Six optics in an imaging ellipsometer sit in round seats, and each needs a removable retainer that presses it against its floor.

- The seats have an internal thread of 26.29 mm, 0.635 mm pitch. Some are in stainless steel, others in anodised aluminium.
- Cells and filters are 25.4 mm in diameter and weigh 20 g at most. The pressure must fall on their rims.
- The widest light path is 18 mm.
- The optics' outer faces lie 5 to 10.2 mm below the mouths of their seats, so the retainer must be turned from the open end.
- Behind the filter, an LED's disc lies 4.6 mm from the glass. Its screw heads come within 2.6 mm of the glass, inside a circle of 19 mm. Nothing may touch them.
- Optics are taken out again for alignment and cleaning.
- Clean room, 18 to 28 °C.
- Quantity: 180 a year.

One ring serves all six seats, so it has to suit the tightest of them, the one beside the LED. At 3 mm thick it stays 1.6 mm from the LED's disc. Its 22.9 mm bore passes round the 19 mm circle of screw heads and is well clear of the 18 mm light path.

That bore still leaves about 1.2 mm of rim bearing on a 25.4 mm optic, all round. The thickness gives 3 / 0.635 = 4.7 turns of thread, ample for an optic of 20 g.

The ring is out of reach of fingers, so a slot 1.5 mm wide and 1 mm deep crosses its outer face for a spanner. It leaves 2 mm of metal below.

Brass C360 is chosen because the ring is screwed in and out of stainless steel, where a stainless ring could seize. It also cuts a clean fine thread. The ring is turned and threaded on the bar, then parted off, and the slot is milled.

The model, in build123d:

```python
"""Optic ring."""

from build123d import *

def each(frames, *places):
    """The same places in every one of the frames."""
    return [at * place for at in frames for place in places]


OPTIC_THREAD = 26.29
RING_BORE = 22.9
RING_T = 3
RING_SLOT = (1.5, 1)  # for the spanner


def block(x, y, z, mode=Mode.ADD, r=0):
    """A box over three ranges (one number: that width about zero), its upright edges rounded by r."""
    (x0, x1), (y0, y1), (z0, z1) = [sorted(v) if isinstance(v, tuple) else (-v / 2, v / 2) for v in (x, y, z)]
    with BuildSketch(Plane(((x0 + x1) / 2, (y0 + y1) / 2, z0))) as plan:
        if r:
            RectangleRounded(x1 - x0, y1 - y0, r)
        else:
            Rectangle(x1 - x0, y1 - y0)
    extrude(plan.sketch, amount=z1 - z0, mode=mode)


def rod(d, start, end, at=(Pos(),), mode=Mode.ADD):
    """A cylinder from start to end along the z of each place."""
    with Locations(*each(at, Pos(0, 0, (start + end) / 2))):
        Cylinder(d / 2, abs(end - start), mode=mode)


def bore(d, start, end, at=(Pos(),)):
    rod(d, start, end, at, Mode.SUBTRACT)


with BuildPart() as ring:
    rod(OPTIC_THREAD, 0, RING_T)
    bore(RING_BORE, 0, RING_T)
    block(OPTIC_THREAD + 1, RING_SLOT[0], (RING_T - RING_SLOT[1], RING_T), Mode.SUBTRACT)

result = ring.part
```
